A folding arm of a spraying drone starts with a fixed root member between hub and hinge. Along the arm's axis from the hub's centre, split saddles grip it on a diameter of 45 mm from x = 102 to 168, with 5 mm pegs above and below at x = 135. The hinge's socket, 45.25 mm in bore, takes it from x = 308 to 348, where vertical 6 mm sleeves cross it at x = 315 and 332. A rotor lifts with 124 N at x = 700, and a hard landing pushes up with 186 N at x = 549. Coiled wires need a clear bore of 40 mm. It must be light and stand moisture; 1,000 are needed a year.

The landing governs: 186 N x 414 mm = 77 N m at the pegs, against 70 N m from the rotor. Outside diameter and bore leave little to choose but the wall, so I use drawn 7075 tube, 45 x 0.6 mm.

Its section modulus is 917 mm³, which gives 84 MPa, and about 250 MPa at the edge of the peg hole if the stress triples there. The alloy yields at about 500 MPa, so a thicker wall would only add mass.

The tube runs from x = 100 to 348. That is 2 mm past the saddle's inner edge and right to the bottom of the hinge's socket. The peg holes are 5.2 mm and the sleeve holes 6.3 mm, which leaves room to line the parts up before bonding.

It is sawn, drilled through and anodised against moisture.

The model, in CadQuery:

```python
"""Short stub."""

import cadquery as cq

FOLD_R = 350
SADDLE_R = 135
TUBE_D, TUBE_WALL = 45, 0.6
SADDLE_L = 66
PEG_HOLE = 5.2
SHOULDER = 2
KNUCKLE_BOLTS, SLEEVE_HOLE = (-35, -18), 6.1


def tube_holes():
    """Ends of a tube and its holes (x, diameter), from the hub's centre."""
    return SADDLE_R - SADDLE_L / 2 - 2, FOLD_R - SHOULDER, [(SADDLE_R, PEG_HOLE)] + [(FOLD_R + x, SLEEVE_HOLE + 0.2) for x in KNUCKLE_BOLTS]


def tube(d, wall, start, end, holes):
    p = (
        cq.Workplane("YZ", origin=(start, 0, 0))
        .circle(d / 2)
        .circle(d / 2 - wall)
        .extrude(end - start)
    )
    for x, size in holes:
        p = p.cut(cq.Workplane("XY", origin=(x, 0, 0)).circle(size / 2).extrude(d, both=True))
    return p


result = tube(TUBE_D, TUBE_WALL, *tube_holes())
```
